The ground pins of six plugs meet in this part of a power strip, one per strip, 300,000 a year. It carries current only in a fault, until the breaker opens, and for an instant in a voltage spike. Datum: the first pin's axis, at the height of the seat. Further pins follow every 28.5 mm. They are 4.75 mm across and enter from above; the longest stop 1.6 mm above the seat, and the deck's underside is at 19.7 mm. Walls stand 9 mm apart beside each pin, from 4.5 mm before its axis to 9.2 mm past it, and narrow to 5.9 mm between pins, where ribs hang 0.96 mm above the seat. Lengthwise there is room from 26 mm before the first pin to 5.2 mm past the last. At the near end a 14 AWG core and a 16 AWG lead are soldered on. Each pin should drag with about 7 N at a friction of 0.3. Dry indoor use.

A pin spreads its clip more than a flat blade would, so the leaves must be long to stay elastic. They use most of the height under the deck: the waist is 15.8 mm up and 3.4 mm wide, so a 4.75 mm pin moves each leaf about 0.7 mm. I estimate 12 N per leaf, or 2 x 12 x 0.3 = 7 N of drag. Bending at the root is 6 x 12 x 15.8 / (8.6 x 0.76²) = 229 MPa, well under the 440 MPa yield of hard-rolled C260 brass.

The bar is one 0.76 mm strip, made in a progressive die and a multi-slide. Its flat spine is 5 mm wide, which passes the 5.9 mm gaps, fits under the ribs and gives 3.8 mm² for fault current.

The near end is turned up as a solder ear, because there is height for it but little length. It has two 2.2 mm holes, one for each wire.

The model, in FreeCAD:

```python
"""Ground bar. A flat strip of 3.8 mm2.

Z = 0 is the seat. Y runs along the bar, away from the ear; the first pin's axis is at Y = -59.35.
"""

from math import asin, atan2, cos, hypot, radians, sin, sqrt, tan

import FreeCAD as App
import Part
from FreeCAD import Vector

OUTLETS, PITCH, FIRST_OUTLET = 6, 28.5, 86
GROUND_Y = 11.9
OUTLET_YS = [FIRST_OUTLET + i * PITCH for i in range(OUTLETS)]
ROW = (OUTLETS - 1) * PITCH
ROW_Y = FIRST_OUTLET + ROW / 2
SHEET, BEND_R, WAIST_R, FLARE = 0.76, 1, 2, 45  # 0.030 inch strip
PIN_CLIP = (4.1, 3.4, 15.8, 2, 8.6)  # each leaf presses a pin of 4.75 with 12 N
GROUND_SPINE = 2.5  # half width
GROUND_EAR_Y, GROUND_EAR_L = ROW / 2 + 12, 12.4  # the near end is turned up, 23.9 before the first pin's axis
WIRE_HOLE, WIRE_HOLES = 2.2, (6.6, 2.4)  # from the ear's tip
GROUND_END = ROW / 2 + GROUND_Y + PIN_CLIP[4] / 2 + 0.6


def leaf(clip):
    """A leaf's lean in radians, and its length from the foot to the corner that the waist rounds."""
    half, waist, height = clip[:3]
    radius, across = WAIST_R + SHEET / 2, half - waist / 2 - SHEET - WAIST_R
    reach = hypot(across, height)
    return atan2(across, height) + asin(radius / reach), sqrt(reach**2 - radius**2) + radius * tan(radians(FLARE / 2))


def leaf_point(clip, along, turn=0, beyond=0):
    """(x, z) on the mid-line of a clip's right leaf, so far up from its foot, and so far beyond an outward turn there."""
    lean = leaf(clip)[0]
    out = radians(turn) - lean
    return clip[0] - along * sin(lean) + beyond * sin(out), SHEET / 2 + along * cos(lean) + beyond * cos(out)


def beside(point, heading, along, side):
    """The point moved along a heading, and to the left of it."""
    x, z = point
    return x + along * cos(heading) - side * sin(heading), z + along * sin(heading) + side * cos(heading)


def bent_strip(points, radii, width):
    """Sheet along a mid-line in the XZ plane, with these inside radii, centred on the plane."""
    half = SHEET / 2
    headings = [atan2(z1 - z0, x1 - x0) for (x0, z0), (x1, z1) in zip(points, points[1:])]
    bends = [
        (point, before, after, (radius + half) * tan(abs(after - before) / 2))
        for point, radius, before, after in zip(points[1:-1], radii, headings, headings[1:])
    ]

    def arc(bend, side):
        """Start, middle and end of a bend on one side of the sheet."""
        point, before, after, setback = bend
        return [
            beside(point, before, -setback, side),
            beside(point, (before + after) / 2, 0, setback * tan((after - before) / 4) + side),
            beside(point, after, setback, side),
        ]

    # up one side of the sheet, and back down the other
    outline = [[beside(points[0], headings[0], 0, half)]]
    outline += [arc(bend, half) for bend in bends]
    outline.append([beside(points[-1], headings[-1], 0, half)])
    outline.append([beside(points[-1], headings[-1], 0, -half)])
    outline += [arc(bend, -half)[::-1] for bend in reversed(bends)]
    outline.append([beside(points[0], headings[0], 0, -half)])
    outline = [[Vector(x, -width / 2, z) for x, z in stretch] for stretch in outline]

    edges = []
    for stretch, following in zip(outline, outline[1:] + outline[:1]):
        if len(stretch) == 3:
            edges.append(Part.Arc(*stretch).toShape())
        edges.append(Part.LineSegment(stretch[-1], following[0]).toShape())
    return Part.Face(Part.Wire(edges)).extrude(Vector(0, width, 0))


def clips(clip, shift):
    """A pair of leaves for each outlet: they lean together, and flare at the mouth."""
    length = leaf(clip)[1]
    right = [leaf_point(clip, 0), leaf_point(clip, length), leaf_point(clip, length, FLARE, clip[3])]
    points = [(-x, z) for x, z in reversed(right)] + right
    pair = bent_strip(points, [WAIST_R, BEND_R, BEND_R, WAIST_R], clip[4])
    return [pair.translated(Vector(0, y - ROW_Y + shift, 0)) for y in OUTLET_YS]


spine = [(GROUND_END, SHEET / 2), (-GROUND_EAR_Y, SHEET / 2), (-GROUND_EAR_Y, SHEET / 2 + GROUND_EAR_L)]
bar = bent_strip(spine, [WAIST_R], 2 * GROUND_SPINE).rotated(Vector(0, 0, 0), Vector(0, 0, 1), 90)
bar = bar.multiFuse(clips(PIN_CLIP, GROUND_Y))

ground_holes = [
    Part.makeCylinder(
        WIRE_HOLE / 2,
        2 * SHEET,
        Vector(0, -GROUND_EAR_Y - SHEET, SHEET / 2 + GROUND_EAR_L - back),
        Vector(0, 1, 0),
    )
    for back in WIRE_HOLES
]

result = bar.cut(ground_holes).removeSplitter()
Part.show(result)
```
